In a leg exoskeleton the foot hangs on a fork, and this part is the hinge between that fork and the shank bar. The fork's inner side is 10 mm thick and its outer side 6 mm, with an 11 mm gap; the 9 mm thick bar sits centrally in the gap and must turn with the part, while a plain bush of 10.07 mm bore, seated 6 mm deep in each side of the fork, lets the foot swing through 65°. An angle sensor on the inner face has a shaft 4 mm in diameter and 4.5 mm long that must follow the bar. At worst the suspended child and frame come down on one leg, 950 N across the hinge, and the middle of the sole lies 65.5 mm inward of the bar's middle. Ten a year.

The pin must stay fixed in the bar, run in two bushes and drive a sensor. I turn it from quenched and tempered 42CrMo4, which suits both the press fit and the running surface.

I choose 10 mm. The bushes are 17 mm apart at their centres. The sole's offset tilts the hinge with 950 × 65.5 = 62 N m, which puts a pair of 3660 N on them, so the inner bush carries 475 + 3660 = 4135 N. That bends the pin with 4135 × 8.5 = 35 N m, or 356 MPa, under half of the 750 MPa that this steel bears at the least before it yields. The shaft is 10.02 mm, so it has 0.05 mm of play in the bushes and presses into a 9.99 mm hole in the bar.

It fills the fork's 27 mm, less 0.5 mm at the inner end so that it stays clear of the sensor. That end tapers over 1.5 mm, to find its way through the outer bush and the bar. A 4.02 mm socket in it, 5.5 mm deep, takes the sensor's shaft, which slides in by hand with a drop of weak retaining compound, so that it turns with the pin. Shaft and socket are cut in one chucking, so the sensor runs true.

The part in FreeCAD (millimetres):

```python
"""Ankle pin."""

import FreeCAD as App
import Part
from FreeCAD import Vector

SLIP = 0.02
LEAD = 0.4  # lead-in chamfers
BAR_T = 9
ANKLE_T = 10
ANKLE_PIN = 10
FORK_CHEEK_T = 6
FORK_GAP = BAR_T + 2


def half_section(*corners):
    """A face of (diameter, z) corners, to revolve about z."""
    points = [Vector(d / 2, 0, z) for d, z in corners]
    return Part.Face(Part.makePolygon(points + points[:1]))


ANKLE_PIN_L, WIPER_D = ANKLE_T + FORK_GAP + FORK_CHEEK_T, 4


def make_ankle_pin():
    """Pressed into the shank bar; the potentiometer's shaft sits in its inner end."""
    d = ANKLE_PIN + 0.02
    section = half_section((0, 0.5), (d - 1, 0.5), (d, 2), (d, ANKLE_PIN_L - LEAD), (d - 2 * LEAD, ANKLE_PIN_L), (0, ANKLE_PIN_L))
    pin = section.revolve(Vector(0, 0, 0), Vector(0, 0, 1), 360)
    return pin.cut(Part.makeCylinder((WIPER_D + SLIP) / 2, 6))


result = make_ankle_pin()
Part.show(result)
```
